A delivery robot's laser scanner looks out of a slot round the body's leading side. This part is the slot's floor and back, and the skin below it. Heights are from the floor, positions from the body's axis, y forwards.

- Scanner: 60 mm square at (0, 195), top at 301. It sees 270 degrees; the quarter behind it is blind.
- Nothing in view between 258 and 298.
- Body skin: radius 243 at height 222.5, and 238 at 252. A light ring ends at 222, but for a lip inside the skin, which rises to 226 and reaches out to radius 237.7.
- Behind y = 0 the other shell covers the skin; its inside is at about radius 233.
- Deck at 219 with M4 threads at (±80, 86), (±170, -4). The next deck's underside is at 304; nuts under it at (±185, 9) and (±55, 126) reach down to 302, and M5 screw heads at (±95, 85) to 301.3.
- Cables and posts behind the scanner must be hidden. The posts are 14 mm thick, at (±38, 104) and (±122, 20).
- Visible, wiped clean; 3,000 a year.

Skin, slot floor and back wall meet along curves, so I mould them as one piece in PC-ABS, 3 mm thick and drawn straight up and down.

The back wall follows the edges of the blind quarter: two 45 degree legs joined by a straight piece 158 mm ahead of the axis. It hides the inside without costing any view. It rises to 301.5, leaving 2.5 mm under the next deck but only 0.5 mm under its nuts. The screw heads reach 0.2 mm lower than the wall's top, but hang just behind it, and their rounded edges clear it by about 0.5 mm. Draft thins the wall from 3 to about 1.8 mm at the top.

The floor lies at 258 and slopes down to the skin at its rim. It runs only 26 mm behind the line of the wall, which leaves the middle open for cables and clears the posts by 0.9 mm. A 62 mm square hole clears the scanner by 1 mm all round.

Four deep wells reach down to the deck, so short M4 screws clamp 3 mm of plastic there and their heads lie below the view.

CAD program (build123d, mm):

```python
"""Scanner cover."""

import functools
import math
from build123d import *

def mirrored(*spots):
    return [(side * x, *rest) for x, *rest in spots for side in (-1, 1)]


SHELL_WALL = 4.3
WALL = 3
SEAM = 0.6
DRAFT, PIN_DRAFT = 0.7, 0.55  # degrees
LEAN, PIN_LEAN = (math.tan(math.radians(angle)) for angle in (DRAFT, PIN_DRAFT))
M4_CLEAR = 4.5
FAR = 400  # reach of cuts that go right through
GATE_FLAT = 0.4
BODY = [(243, 222.5), (216.3, 520), (214, 920)]  # radius and height of foot, waist and top: a slender cone that flares toward its foot
SLOT_EDGE = 252
SLOT_FLOOR = 258
BLIND_APEX, BLIND_BACK, COVER_LEDGE = 190, 158, 26  # the wall behind the scanner
COVER_SCREWS = mirrored((80, 86), (170, -4))
PLATE_T, BRIDGE_Z, DECK_Z, BODY_DECK_Z, DRIVE_PLATE_Z, TOP_PLATE_Z = 4, 96, 215, 304, 501, 907
BRIDGE_TOP, DECK_TOP, BODY_DECK_TOP, DRIVE_PLATE_TOP, TOP_PLATE_TOP = (z + PLATE_T for z in (BRIDGE_Z, DECK_Z, BODY_DECK_Z, DRIVE_PLATE_Z, TOP_PLATE_Z))
SCANNER_Y = 195
SCANNER_WIDE = 60
UP = (Align.CENTER, Align.CENTER, Align.MIN)
PX = (1, 0, 0)
PZ = (0, 0, 1)


def facing(at, way):
    return Location(Plane(at, z_dir=way))


def at_height(spots, z, way=PZ):
    return [facing((x, y, z), way) for x, y in spots]


def holes(places, d, deep=2 * FAR):
    with Locations(*places):
        Cylinder(d / 2, 2 * deep, mode=Mode.SUBTRACT)


def turned(outline, arc=360):
    """A solid of revolution from radius and height; an arc lies evenly about -y."""
    with BuildPart() as solid:
        with BuildSketch(Plane.XZ.rotated((0, 0, -90 - arc / 2))):
            with BuildLine():
                Polyline(*outline, close=True)
            make_face()
        revolve(axis=Axis.Z, revolution_arc=arc)
    return solid.part


def tube(d, bore, long):
    with BuildPart() as solid:
        Cylinder(d / 2, long, align=UP)
        holes([(0, 0)], bore)
    return solid.part


def beside(path, by):
    """The polyline that runs on the left of a path."""
    spots = [Vector(*p) for p in path]
    left = [(b - a).normalized().rotate(Axis.Z, 90) for a, b in zip(spots, spots[1:])]
    return [tuple(p + (m + n) * (by / (1 + m.dot(n))))[:2] for p, m, n in zip(spots, left[:1] + left, left + left[-1:])]


@functools.cache
def body_curve(inset=0):
    foot, waist, top = (Vector(r - inset, z) for r, z in BODY)
    return Wire([Edge.make_line(top, waist), Edge.make_tangent_arc(waist, waist - top, foot)])


def radius_at(curve, z):
    return next(point.X for edge in curve.edges() for point in edge.find_intersection_points(Axis((0, z, 0), PX)))


def blind_line(behind):
    """The edge of the scanner's blind quarter, from +x to -x."""
    knee = BLIND_APEX - BLIND_BACK
    return beside([(FAR, BLIND_APEX - FAR), (knee, BLIND_BACK), (-knee, BLIND_BACK), (-FAR, BLIND_APEX - FAR)], behind)


def cover_body(inset):
    (r0, z0), r1 = BODY[0], radius_at(body_curve(), SLOT_EDGE)
    return turned([(0, z0), (r0 - inset, z0), (r1 - inset, SLOT_EDGE - 0.6 * inset), (r1 - 10 - 0.3 * inset, SLOT_FLOOR - inset), (0, SLOT_FLOOR - inset)])


low, high = SLOT_EDGE + 1, BODY_DECK_Z - 2.5
r_low, r_high = (radius_at(body_curve(), z) - SHELL_WALL - 1 for z in (low, high))
deep = SLOT_FLOOR - DECK_TOP
with BuildPart() as wall:
    with BuildSketch(Plane.XY.offset(low)):
        Polygon(*blind_line(0), *blind_line(WALL)[::-1], align=None)
    with BuildSketch(Plane.XY.offset(high)):
        Polygon(*blind_line((high - low) * LEAN), *blind_line(WALL - (high - low) * LEAN)[::-1], align=None)
    loft(ruled=True)
    add(turned([(0, low), (r_low - 0.5, low), (r_high, high), (0, high)]), mode=Mode.INTERSECT)
with BuildPart() as under_front_shell:
    add(tube(2 * FAR, 2 * r_low, FAR))
    split(bisect_by=Plane.XZ.offset(-SEAM / 2))
with BuildPart() as cover:
    add(cover_body(0))
    add(cover_body(WALL), mode=Mode.SUBTRACT)
    add(under_front_shell.part, mode=Mode.SUBTRACT)
    with BuildSketch():
        Polygon(*blind_line(COVER_LEDGE), (0, -2 * FAR), align=None)
        with Locations((0, SCANNER_Y)):
            RectangleRounded(SCANNER_WIDE + 2, SCANNER_WIDE + 2, 7)
    extrude(amount=FAR, mode=Mode.SUBTRACT)
    add(wall.part)
    with Locations(*at_height(COVER_SCREWS, DECK_TOP)):  # screw wells
        Cone(7, 7.7, deep - 1, align=UP)
    with Locations(*at_height(COVER_SCREWS, DECK_TOP + WALL)):
        Cone(4.8, 5.5, deep, align=UP, mode=Mode.SUBTRACT)
    holes(COVER_SCREWS, M4_CLEAR + 0.5)
    split(bisect_by=Plane.XZ.offset(GATE_FLAT - BODY[0][0]))

result = cover.part
```
